Design the pivot on which a bag sealer's arm swings 15.8°, about five times a minute. From the arm's centre plane, the hub's 6 mm bores end 19 mm out on each side, and the housing's two ears, also bored 6 mm, have their outer faces 23.2 mm out; the two cheeks of a steel lever, 2 mm thick with 6.1 mm holes, hang on the pivot 9.5 mm out. When someone forces the open arm against its stop, about 500 N reaches the pivot through these cheeks. It must go in from one side at final assembly and come out for repair; 50,000 a year.

Each cheek puts 250 N on the pin, about 12 mm inside the middle of an ear. In a 5.9 mm shank that gives 250 × 12/20.2 = about 150 MPa of bending, and shear is only 9 MPa, so plain cold-heading steel will do. The diameter follows from the 6 mm bores less 0.1 mm of running clearance.

I cold-head the pin from C10C wire and zinc-plate it. One blow forms a head 10 mm across and 2 mm thick, which stops it against one ear. At the other end a groove, 5 mm in diameter and 0.75 mm wide, is rolled for a size 5 DIN 6799 clip, which pulls off for repair. Clips of this size are listed for shafts of 6 to 8 mm, so the hold on 5.9 mm is to be tested.

Head and groove are 47.2 mm apart over ears that measure about 46.5 mm, so the clip goes on without squeezing them. The tip runs 2 mm past the groove to back the clip up, and its 1 mm rounded end finds the bores.

CAD program (FreeCAD, mm):

```python
"""Hinge pin."""

import FreeCAD as App
import Part
from FreeCAD import Vector

PIN_D = 5.9
PIN_HALF = 23.6
PIN_TIP = 2.8
PIN_HEAD_D = 10
PIN_HEAD_H = 2
GROOVE_D, GROOVE_W = 5, 0.75  # for a DIN 6799 clip, size 5


def edges_at(shape, z):
    return [e for e in shape.Edges if all(abs(v.Z - z) < 1e-6 for v in e.Vertexes)]


def ring(d, bore, height, base):
    outer = Part.makeCylinder(d / 2, height, base)
    return outer.cut(Part.makeCylinder(bore / 2, height, base))


pin = Part.makeCylinder(
    PIN_D / 2, 2 * PIN_HALF + PIN_TIP, Vector(0, 0, -PIN_HALF - PIN_TIP)
)
pin = pin.makeFillet(1, edges_at(pin, -PIN_HALF - PIN_TIP))

head = Part.makeCylinder(PIN_HEAD_D / 2, PIN_HEAD_H, Vector(0, 0, PIN_HALF))
head = head.makeFillet(1, edges_at(head, PIN_HALF + PIN_HEAD_H))

groove = ring(PIN_HEAD_D, GROOVE_D, GROOVE_W, Vector(0, 0, -PIN_HALF - GROOVE_W))

result = pin.fuse(head).cut(groove)
Part.show(result)
```
